A plug-in power supply is held in its bay by a catch inside its right wall, which is 1 mm thick; measure depth inward from that wall's outer face, y back from the case front, and height from the catch's centreline. The catch is fixed by 2 mm rivets at y 53 (2.5 up) and y 67.5, and reaches 2 to 3 mm out through wall slots 9.5 x 1.8 mm, centred at y 18 and 7 mm above and below the centreline, to hook behind bay edges at y 14 against a 100 N pull. It must ride in by itself, and let go when a thumb presses inward with at most 25 N on a plastic tab; the tab starts at y -7, centred 6.6 mm deep, with a pocket 13.6 wide and 14.3 long and 2.6 mm studs 3.5 and 10 mm in. A panel at y 6.5 leaves an opening 17.6 mm high and stops the catch's inner face at depth 7.2. Yearly need: 200,000.

The teeth must move over 2 mm on every change and return, so the whole catch is one spring: 0.8 mm stainless 420, pressed soft in a progressive die and then hardened. It is 16.6 mm high, which clears the panel's opening by 0.5 mm on each side.

Two flaps bent outward make the teeth, 2.2 mm proud. Their fronts are square to hold; behind, a 20° ramp lets the bay push them in. The pull loads each flap along its 8 mm depth, where it is stiff.

A joggle stands the leaf 0.7 mm off the wall, and a pip at y = 29 bears on the wall and stops the return. Forming sets the leaf about 2 mm outward; it is drawn as fitted. Pressed to the panel's stop it takes about 17 N, and 750 MPa at the front rivet hole, under 0.6 of the hardened yield. In front it cranks inward to a tongue 13 x 14 mm for the tab.

The part in CadQuery (millimetres):

```python
"""Latch leaf. The wall's outer face is x = W, and depth runs from it towards -x; y is 0 at the case front, and z is 0 on the catch's centreline."""

import math
import cadquery as cq

W = 86.4
T = 1.0  # thickness of the right wall
MID = 19.2  # height of the catch's centreline over the case's underside
RIVET_SEAT = (3.3, 2.1)
INLET_X = 66.4
INLET_FACE = (23, 31)
LEAF_T, LEAF_R, LEAF_H = 0.8, 1.2, 16.6  # formed soft, then hardened
LEAF_END = 72
LEAF_ROOT = 47
LEAF_JOG = 0.7
LEAF_FRONT = -4.2
LEAF_X = W - T - LEAF_JOG - LEAF_T / 2
LEAF_RIVETS = [(53, MID + 2.5), (67.5, MID)]
LEAF_PIP_Y, LEAF_PIP_D = 29, 1.5  # bears on the wall and stops the return
TOOTH_Y = 14
TOOTH_L = 8
TOOTH_OUT = 2.2
TOOTH_PITCH = 14
TOOTH_RAMP = 2.5
THUMB_Y = -7
THUMB_T = 3.8
THUMB_X = INLET_X + (INLET_FACE[0] + THUMB_T) / 2
TONGUE_W = 13
TONGUE_L = 14
STAKES = (3.5, 10)
STAKE_D = 2.6
STAKE_PLAY = 0.25


def strip(sheet, points, t, r):
    """Outline, on a workplane, of sheet bent along a middle line with one inside radius."""
    points = [cq.Vector(*p) for p in points]
    middle = [points[0]]
    normals = []
    for last, corner, after in zip(points, points[1:], points[2:]):
        into, out = (corner - last).normalized(), (after - corner).normalized()
        setback = (r + t / 2) * math.tan(into.getAngle(out) / 2)
        middle += [corner - into * setback, corner + out * setback]
    middle.append(points[-1])
    for start, end in zip(points, points[1:]):
        along = (end - start).normalized()
        normals += [cq.Vector(-along.y, along.x)] * 2
    left = [p + n * (t / 2) for p, n in zip(middle, normals)]
    right = [p - n * (t / 2) for p, n in zip(middle, normals)]

    sheet = sheet.moveTo(right[0].x, right[0].y)
    for side in (left, right[::-1]):
        sheet = sheet.lineTo(side[0].x, side[0].y)
        for bend, after in zip(side[1::2], side[2::2]):
            sheet = sheet.lineTo(bend.x, bend.y).tangentArcPoint(after, relative=False)
        sheet = sheet.lineTo(side[-1].x, side[-1].y)
    return sheet.close()


wall, m = W - T - LEAF_T / 2, LEAF_T / 2
root, crest = TOOTH_PITCH / 2 - LEAF_T - LEAF_R, W + TOOTH_OUT
leaf = strip(
    cq.Workplane("XY", origin=(0, 0, -LEAF_H / 2)),
    [
        (wall, LEAF_END),
        (wall, LEAF_ROOT + 2),
        (LEAF_X, LEAF_ROOT - 1.5),
        (LEAF_X, LEAF_FRONT),
        (THUMB_X, LEAF_FRONT),
        (THUMB_X, THUMB_Y),
    ],
    LEAF_T,
    LEAF_R,
).extrude(LEAF_H)

tip = THUMB_Y - TONGUE_L
tongue = (
    cq.Workplane("YZ", origin=(THUMB_X - m, 0, 0))
    .polyline([
        (THUMB_Y, -TONGUE_W / 2),
        (THUMB_Y, TONGUE_W / 2),
        (tip + 1.5, TONGUE_W / 2),
        (tip, TONGUE_W / 2 - 0.8),
        (tip, 0.8 - TONGUE_W / 2),
        (tip + 1.5, -TONGUE_W / 2),
    ])
    .close()
    .extrude(LEAF_T)
)
leaf = leaf.union(tongue)

# two teeth: square in front, ramped behind
for side in (-1, 1):
    window = cq.Workplane(
        "XY", origin=(LEAF_X, TOOTH_Y + TOOTH_L / 2, side * (root + LEAF_H) / 2)
    ).box(LEAF_T, TOOTH_L + 2, LEAF_H - root)
    z = side * TOOTH_PITCH / 2
    tooth = strip(
        cq.Workplane("XZ", origin=(0, TOOTH_Y, 0)),
        [(LEAF_X, side * root), (LEAF_X, z), (crest, z)],
        LEAF_T,
        LEAF_R,
    ).extrude(-TOOTH_L)
    leaf = leaf.cut(window).union(tooth)

ramp = (
    cq.Workplane("XY")
    .polyline([
        (crest, TOOTH_Y + 1.2),
        (crest, TOOTH_Y + TOOTH_L),
        (crest - TOOTH_RAMP, TOOTH_Y + TOOTH_L),
    ])
    .close()
    .extrude(LEAF_H, both=True)
)
leaf = leaf.cut(ramp)

pip = cq.Workplane(
    obj=cq.Solid.makeCone(
        LEAF_PIP_D / 2 + LEAF_JOG,
        LEAF_PIP_D / 2,
        LEAF_JOG,
        pnt=cq.Vector(LEAF_X + m, LEAF_PIP_Y, 0),
        dir=cq.Vector(1, 0, 0),
    )
)
leaf = leaf.union(pip).cut(pip.translate((-LEAF_T, 0, 0)))

rivets = (
    cq.Workplane("YZ", origin=(W - T, 0, 0))
    .pushPoints([(y, z - MID) for y, z in LEAF_RIVETS])
    .circle(RIVET_SEAT[1] / 2)
    .extrude(-LEAF_T)
)
stakes = (
    cq.Workplane("YZ", origin=(THUMB_X + m, 0, 0))
    .pushPoints([(THUMB_Y - y, 0) for y in STAKES])
    .circle((STAKE_D + STAKE_PLAY) / 2)
    .extrude(-LEAF_T)
)
leaf = leaf.cut(rivets).cut(stakes)

result = leaf
```
